- Two jobs at the top of an outdoor fuse cutout: guide the fuse tube home from either side as it swings shut, and give a portable loadbreak tool a place to hang on each side.
- Carried by an upright steel plate, 30 mm wide and 4 thick. Datum: the plate's rear face, 4 mm above its lower edge.
- The closed tube's axis stands 26.4 mm in front of the datum. At this level the tube wears a ferrule 32 mm across, which should have 1 to 2 mm of play a side.
- The tube arrives from the front and may be several millimetres off line.
- A stop on the ferrule meets the middle of the plate's front face, which must stay free.
- Load: the tool pulls down with 120 N on one side only, and must not slip off forward.
- Exposed to rain and sleet for thirty years.
- 40,000 a year.

One 8 mm rod of S355 makes both hooks, so a single bending job and one weld seat replace two of each. Its back bar lies across the plate's rear face and is welded there. The arms pass either side of the plate, which leaves the front face free for the stop. Rod and plate are galvanised together after welding, so the joint is covered too.

The arms close in to 34.8 mm beside the ferrule, or 1.4 mm of play a side. From there they spread to 56 mm between the tips, which gathers in a tube that comes off line.

Each tip turns up 22 mm, so the tool cannot slide off. The tool can sit at most about 60 mm in front of the back bar. Counted wholly as bending, that is 120 × 60 / 50 = 144 MPa in the rod, well below the yield of 355.

All bends have an 11 mm radius on the centre line, and the ends are chamfered 0.8 mm.

The model, in CadQuery:

```python
"""Hook. Both loadbreak hooks, bent from one rod; they also guide the tube home.

The origin is on the back bar's axis, 4 mm behind the plate's rear face; the front is toward -x, and z is up.
"""

import cadquery as cq

HOOK_D = 8
HOOK_R = 11
HOOK_CHAMFER = 0.8
HOOK_HALF = [(0, 28, 0), (-30, 21, 0), (-66, 33, 0), (-62, 32, 22)]
HOOK_PATH = [(x, -y, z) for x, y, z in reversed(HOOK_HALF)] + HOOK_HALF

path = cq.Wire.makePolygon([cq.Vector(*p) for p in HOOK_PATH]).fillet(HOOK_R)
start = cq.Vector(*HOOK_PATH[0])
direction = cq.Vector(*HOOK_PATH[1]) - start

hook = (
    cq.Workplane(cq.Plane(origin=start, normal=direction))
    .circle(HOOK_D / 2)
    .sweep(path)
    .faces("%PLANE")
    .edges()
    .chamfer(HOOK_CHAMFER)
)

result = hook
```
